A rocking lever in the trip linkage of a punch press turns the upward push of a rod into a downward pull on the clutch link. It swings about 3 degrees on a 16 mm stud; in one line with that pivot, a 12 mm shoulder screw for the link sits 153 mm in front and a 12 mm clevis pin 215 mm behind, the stud and screw leaving 10.4 mm between their faces and the clevis a fork 12 mm wide with its floor 24 mm below the pin. If the clutch link jams while someone stamps on the treadle, the rear pin pushes up with about 1.65 kN; the hall is oily and dusty, and 60 levers are needed a year.

A flat bar does this job, so I laser cut it from 10 mm S235, ream the three holes and paint it. The thickness leaves 0.4 mm of play between the faces of the stud and of the screw.

The jam decides the height. It bends the lever at the pivot with 1.65 kN x 215 mm = 355 N m. A height of 42 mm, less the 16 mm hole, has a section modulus of about 2,780 mm³, which gives 128 N/mm², well below yield. The half height of 21 mm also stays clear of the fork's floor when the lever tilts.

The ends run 14 mm past the pins, which leaves 8 mm of steel beyond each hole.

CAD program (CadQuery, mm):

```python
"""Side lever."""

import cadquery as cq

LEVER_T = 10
PIVOT_D = 16
LINK_PIN_D = 12
LEVER_ARMS = (-153, 215)
LEVER_H = 42
LEVER_END = 14

x0, x1 = LEVER_ARMS[0] - LEVER_END, LEVER_ARMS[1] + LEVER_END

result = (
    cq.Workplane("XY")
    .box(x1 - x0, LEVER_H, LEVER_T)
    .translate(((x0 + x1) / 2, 0, 0))
    .edges("|Z")
    .fillet(3)
    .faces(">Z")
    .workplane(origin=(0, 0, 0))
    .pushPoints([(0, 0)])
    .hole(PIVOT_D)
    .pushPoints([(x, 0) for x in LEVER_ARMS])
    .hole(LINK_PIN_D)
)
```
